A spring plunger with a laser-sintered nylon stem, hexagonal and 7 mm across flats, needs a front bearing that runs dry through a 10 mm stroke, for 2 million strokes. The bearing sits in a nylon boss, in a round seat 10.5 mm across and 5 mm long. It enters from the rear through an 11 mm bore and rests against a front wall with a 7.7 mm hexagonal opening. Two keyways run along the bore, centred on two opposite flats of that opening. Side load on it reaches 4.6 N. Two keys on the plunger, 3.6 mm wide and starting 3.55 mm from the axis, strike its rear face with up to 16 N at the end of the outward stroke. Other parts take the twist. We need 300 a year.

Acetal slides dry on nylon and machines cleanly, so the bush is turned from rod, drilled and broached to a hexagon. At 300 a year that needs one broach and no mould.

The hexagon is 7.4 mm across flats. The 0.4 mm of play allows for a stem that is left as sintered. Outside, 10.56 mm gives a 0.06 mm press in the seat, and about 1 mm of wall remains at the hexagon's corners. A sintered bore can be off by 0.1 mm or more, so the seat must be reamed to 10.5 mm before the bush goes in. The round outside doesn't set the hexagon's angle, so the bush is pressed in on a hexagonal mandrel that runs in the keyways and lines its flats up with those of the front wall. The press only has to keep the bush in place and at that angle, since the outward blows push it against the front wall. The keys land on about 8.4 mm², so 16 N makes under 2 MPa. Chamfers of 0.3 mm at both ends ease it into the seat, and a 0.4 mm countersink at the front leads the stem in.

The part in build123d (millimetres):

```python
"""Guide bush."""

from build123d import *

LEAD_IN, SMALL_LEAD_IN = 0.4, 0.3
STEM_AF = 7
STEM_PLAY = 0.4
BUSH_SEAT_D, BUSH_L, BUSH_PRESS = 10.5, 5, 0.06
BUSH_D = BUSH_SEAT_D + BUSH_PRESS
BUSH_AF = STEM_AF + STEM_PLAY
ON_BASE = (Align.CENTER, Align.CENTER, Align.MIN)

with BuildPart() as bush:
    Cylinder(BUSH_D / 2, BUSH_L, align=ON_BASE)
    chamfer(bush.edges().filter_by(GeomType.CIRCLE), SMALL_LEAD_IN)
    with BuildSketch():
        RegularPolygon(BUSH_AF / 2, 6, major_radius=False)
    extrude(amount=BUSH_L, mode=Mode.SUBTRACT)
    with Locations((0, 0, BUSH_L)):
        CounterSinkHole(BUSH_AF / 2, BUSH_AF / 2 + LEAD_IN, counter_sink_angle=90)

result = bush.part
```
